A bench lamp's arm stays up by friction alone. Two of these washers do the holding at the main pivot, one on each side of the post.

- Each lies between the flat, round end of a steel post plate, 35 mm across, and a flat steel disc 35 mm across. Both turn about an M6 bolt.
- Springs press the stack with 1,100 N and can follow some wear.
- The weight of the arm gives 6.1 N m at the pivot. The pair must hold at least 1.25 times that, so 3.8 N m from each washer.
- Movement must be smooth, without a jerk at the start, for about 20 moves a day over 10 years.
- The faces are washed free of oil before assembly.
- 4,000 are needed a year.

At 1,100 N, bare steel on steel with friction of about 0.15 would give some 1.9 N m a side, half of what is needed. Dry leather is taken as 0.4.

The washer uses nearly the whole 35 mm face: 34 mm outside and 6.2 mm inside, to clear the bolt. Its mean friction radius is 11.65 mm, so each side holds 0.4 × 1,100 × 0.01165 = 5.1 N m. That leaves a reserve for wear. The pressure is only 1,100 / 878 mm² = 1.25 MPa.

It is cut 1 mm thick and is expected to settle to about 0.9 mm under load. A plain ring needs only a steel-rule die, which is cheap at this number. Friction and wear are still to be tested, and oil on the leather would let the arm sink.

The model, in OpenSCAD:

```openscad
// Shoulder washer.

$fn = 96;

LEATHER_T = 1;
SHOULDER_HOLE = 6.2;
ELBOW_HOLE = 5.2;
WRIST_HOLE = 8.2;

joint = "Shoulder"; // "Shoulder", "Elbow" or "Wrist"

// [outside, bore]
leather =
    joint == "Shoulder" ? [34, SHOULDER_HOLE] :
    joint == "Elbow" ? [21, ELBOW_HOLE] :
    [18, WRIST_HOLE];

eps = 0.01;

module make_ring(outside, bore, thickness) {
    difference() {
        cylinder(d = outside, h = thickness);
        translate([0, 0, -eps])
            cylinder(d = bore, h = thickness + 2 * eps);
    }
}

make_ring(leather[0], leather[1], LEATHER_T);
```
